- The lower of two hand screws that close a drill's slit table bracket on its column.
- Datum: the 28 mm spot face on which it bears. Inward follow a 17.5 mm hole through 27.7 mm of iron, the 12.7 mm slit, and an M16 thread from 40.4 to 70 mm.
- Lever: an 11.1 mm rod with an M8 end 12 mm long, at right angles to the screw. With its knob, which is up to 24 mm thick, it reaches 111 mm from the screw's axis. A swing of 60° frees the bracket.
- The upper screw is 152 mm higher. Its lever, equally long, turns 110 mm out from its own spot face, which lies in the same plane.
- The bracket's round sleeve bulges 79 mm out beside the screw.
- Load: 200 N at 89 mm give 17.8 N m, or 17.8 / (0.2 × 0.016) = 5.6 kN of pull.
- 300 a year, for wet shops full of chips.

This is a screw with a long head that brings its lever out to where a hand can swing it. I turn it in one piece from 25.4 mm C45 bar, a stock size that needs no turning over the head and still bears on a ring round the 17.5 mm hole. It is chromed against coolant.

The lever sits 84 mm out. Its middle is 5 mm beyond the widest part of the sleeve, which curves away toward the screw, and 26 mm inside that of the upper lever. In one plane the two would collide, since 2 × 111 mm is more than the 152 mm between them.

The rod clears the sleeve, but the knob does not. When the lever points at the column, the knob's thickest part begins 84 − 12 = 72 mm out, where the sleeve still bulges 75 mm. This bars the lever from some 30° to each side, and the thread may start anywhere, so with a single seat the knob would strike on about one screw in three before the bracket is tight or free. The head therefore has a second 12 mm flat seat opposite the first, also 10.7 mm from the axis. The lever goes in from whichever side keeps it clear: the barred 60° and the swing of 60° make 120°, less than the half turn between the seats.

The shank is 66 mm long, so 25.6 mm engage in the bracket, 1.6 times the thread's diameter. Under the head a neck of 13 mm lets the thread run out; at 5.6 kN it carries 5,600 / 133 = 42 MPa.

The M8 thread for the lever goes right across the head, from one flat seat for the rod's shoulder to the other.

The model, in CadQuery:

```python
"""Lower clamp screw. z = 0 is the hub's shoulder."""

import cadquery as cq

INCH = 25.4
KNOB_THREAD = 8
PITCH = {3: 0.5, 4: 0.7, 5: 0.8, 6: 1, 8: 1.25, 10: 1.5, 12: 1.75, 16: 2}

# a clamp screw: its thread, and the hub that takes a lever rod at reach
d, shank, hub, reach = 16, 66, INCH, 84

pitch = PITCH[d]
edge = 1.4
top = reach + 11
neck = d - 1.5 * pitch

# Both ends are chamfered.
part = (
    cq.Workplane("XZ")
    .polyline([
        (0, -shank),
        (d / 2 - edge, -shank),
        (d / 2, -shank + edge),
        (d / 2, -2 * pitch),
        (neck / 2, -2 * pitch),
        (neck / 2, 0),
        (hub / 2, 0),
        (hub / 2, top - edge),
        (hub / 2 - edge, top),
        (0, top),
    ])
    .close()
    .revolve(360, (0, 0, 0), (0, 1, 0))
)

lever_seat = cq.Workplane("YZ", origin=(hub / 2 - 2, 0, reach))
part = part.cut(lever_seat.circle(KNOB_THREAD / 2).extrude(-hub))
part = part.cut(lever_seat.circle(12 / 2).extrude(3))

# The lever goes in from the side that keeps its knob clear of the sleeve.
opposite_seat = cq.Workplane("YZ", origin=(2 - hub / 2, 0, reach))
part = part.cut(opposite_seat.circle(12 / 2).extrude(-3))

result = part
```
